Inside a water-cooled electrode holder, a tube must bring 4 l/min right up to the hot electrode while the water returns round its outside. Take the holder's electrode end as datum. The electrode's 9 mm cavity goes 13 mm beyond it; the other way the holder has a 12 mm bore and is 145 mm long. Behind it a brass water head takes the tube in a 6.1 mm hole from 157.6 mm on, where it will be soldered; the feed port opens into that hole from 165.5 mm. Ahead of the solder seat, from 127 mm on, the head leads the return round the tube in an 8 mm hole. The flow must not be shut off if the tube touches the cavity's bottom. 200 a year.

Drawn tube of brass C260, 6 mm outside with a 0.5 mm wall, fits the solder seat as it comes and only needs sawing. Its 5 mm bore passes 4 l/min at 67 cm³/s / 19.6 mm² = 3.4 m/s.

The rear end is cut square at 165 mm, just short of the feed port, so about 7 mm of tube lies in the solder seat and the port stays open. The front end is sawn at 45°. Its middle stands 4 mm beyond the datum and its point 7 mm, which leaves 6 mm to the cavity's bottom. If the point should ever touch, the slant keeps most of the mouth open.

Measured along the axis, the tube is 169 mm long. Round it remain 1.5 mm in the cavity, 3 mm in the holder's bore and 1 mm in the head's 8 mm hole for the return. Even this narrowest ring has 22 mm², more than the tube's own bore.

CAD program (FreeCAD, mm):

```python
"""Lower water tube.

z = 0 is the middle of the slanted mouth, 4 mm beyond the holder's electrode end; z runs toward the water head.
"""

import FreeCAD as App
import Part
from FreeCAD import Vector

TUBE_WALL = 0.5
LOWER_HOLDER_L = 145
WATER_TUBE_D, WATER_TUBE_TOP, WATER_TUBE_TIP = 6, 20, 4
WATER_TUBE_SLANT = 45


def water_tube_length(holder):
    return WATER_TUBE_TIP + holder + WATER_TUBE_TOP


d = WATER_TUBE_D
length = water_tube_length(LOWER_HOLDER_L)
slant = WATER_TUBE_SLANT

outer = Part.makeCylinder(d / 2, length + d, Vector(0, 0, -d))
bore = Part.makeCylinder(d / 2 - TUBE_WALL, length + d, Vector(0, 0, -d))
tube = outer.cut(bore)

# everything below the slanted mouth
below = Part.makeBox(4 * d, 4 * d, 4 * d, Vector(-2 * d, -2 * d, -4 * d))
below.rotate(Vector(0, 0, 0), Vector(0, 1, 0), -slant)

result = tube.cut(below)
Part.show(result)
```
